An outboard's steering handle folds up and down on this bracket, which hangs under the engine tray's port side.

Coordinates: x aft and y to starboard of the steering axis, z up from the tray's flat underside.

Two M8 threads open downward in the tray at (-134, -72) and (-80, -78). The handle's pivot runs across the boat at x -93, z 19. Its flanged bush is 28 mm outside and 15 mm long, with a 34 mm flange that seats at y -148. A 32 mm spring washer bears on the inboard face at y -134. A cable must run free through the pivot. The tray's side bulges outward as it rises, to y -133.6 at z 63 beside the bracket.

The handle's arm is 38 mm square, centred on y -170. Lowered, it points forward and must stop level, with its underside at z 0. Round the pivot it has a 56 mm hub, which hangs down to z -9 and must turn freely.

The driver may lean 150 N on the grip, 300 mm from the pivot. Salt spray; 5,000 a year.

The hardest case is the driver leaning on the lowered handle. I stop the arm on a toe of the base, whose near edge is 22 mm ahead of the pivot, so the toe takes at most 150 × 300 / 22 = 2,050 N.

The toe is 9 mm thick and carries this about 16 mm out from its root. That gives some 110 MPa. I therefore cast the bracket in A356 by gravity and heat treat it to 185 MPa at yield. It is then machined and painted.

The base is a plate under the tray with two 9 mm holes for the M8 bolts. Outside the tray's side an upright rises to z 46, with a narrow horn at its aft edge to z 63. A 28 mm bore goes right through it for the bush, which leaves the cable's way open. A 36 mm spot face at y -148 seats the flange, and the upright is about 14 mm thick there.

CAD program (FreeCAD, mm):

```python
"""Tiller bracket."""

import math

import FreeCAD as App
import Part
from FreeCAD import Vector

TILLER_PIVOT = (-93, 19)
TILLER_Y = -170
TILLER_BOLTS = [(-134, -72), (-80, -78)]
PIVOT_SEAT = (TILLER_PIVOT[0], TILLER_Y + 22, TILLER_PIVOT[1])
PIVOT_BORE = (28, 15)


def outline(points, inset=0):
    """A polygon of (x, y) or, for a rounded corner, (x, y, radius).

    The points run clockwise; inset moves every side inwards.
    """
    spots = [Vector(p[0], p[1], 0) for p in points]
    corners = []
    for i, (u, v, *r) in enumerate(points):
        spot = spots[i]
        if not r:
            corners.append([spot])
            continue
        back = (spots[i - 1] - spot).normalize()
        ahead = (spots[(i + 1) % len(spots)] - spot).normalize()
        middle = (back + ahead).normalize()
        half = back.getAngle(ahead) / 2
        # Outer corners get tighter with the inset, inner ones wider.
        shift = math.copysign(inset, back.cross(ahead).z)
        radius = r[0] - shift
        spot = spot + middle * (shift / math.sin(half))
        setback = radius / math.tan(half)
        corners.append([
            spot + back * setback,
            spot + middle * (radius / math.sin(half) - radius),
            spot + ahead * setback,
        ])

    edges = []
    for corner, following in zip(corners, corners[1:] + corners[:1]):
        if len(corner) == 3:
            edges.append(Part.Arc(*corner).toShape())
        edges.append(Part.LineSegment(corner[-1], following[0]).toShape())
    return Part.Wire(edges)


x, face, z = PIVOT_SEAT

plate_points = [
    (-146, -60, 8), (-66, -66, 8), (-64, face - 1.6, 3),
    (x - 22, face - 1.6, 2), (x - 22, -180, 3), (-136, -180, 5),
]
plate_top = outline(plate_points)
plate_bottom = outline(plate_points, 9 * math.tan(math.radians(10)))
plate_bottom.translate(Vector(0, 0, -9))
plate = Part.makeLoft([plate_top, plate_bottom], True, True)

# A side view, drawn right across.
side_view = outline([
    (x - 28, 0), (x - 26, z + 27, 25), (x + 16, z + 27, 3),
    (x + 18, z + 44, 2), (x + 24, z + 44, 2), (x + 27, 0),
])
side_view.rotate(Vector(0, 0, 0), Vector(1, 0, 0), 90)
side_view.translate(Vector(0, -200, 0))
silhouette = Part.Face(side_view).extrude(Vector(0, 400, 0))

# The front and back of the upright lean in by 1 degree.
lean = 70 * math.tan(math.radians(1))
section = Part.makePolygon([
    Vector(-125, face - 1.3, 0),
    Vector(-125, face + 14, 0),
    Vector(-125, face + 14 - lean, 70),
    Vector(-125, face - 1.3 + lean, 70),
    Vector(-125, face - 1.3, 0),
])
upright = Part.Face(section).extrude(Vector(125 - 60, 0, 0)).common(silhouette)

seat = Part.makeCylinder(36 / 2, 3, Vector(*PIVOT_SEAT), Vector(0, -1, 0))
bore = Part.makeCylinder(PIVOT_BORE[0] / 2, PIVOT_BORE[1], Vector(*PIVOT_SEAT), Vector(0, 1, 0))
bolts = [Part.makeCylinder(9 / 2, 11, Vector(u, v, -10)) for u, v in TILLER_BOLTS]

result = plate.fuse(upright).cut(seat).cut(bore)
for bolt in bolts:
    result = result.cut(bolt)
result = result.removeSplitter()

Part.show(result)
```
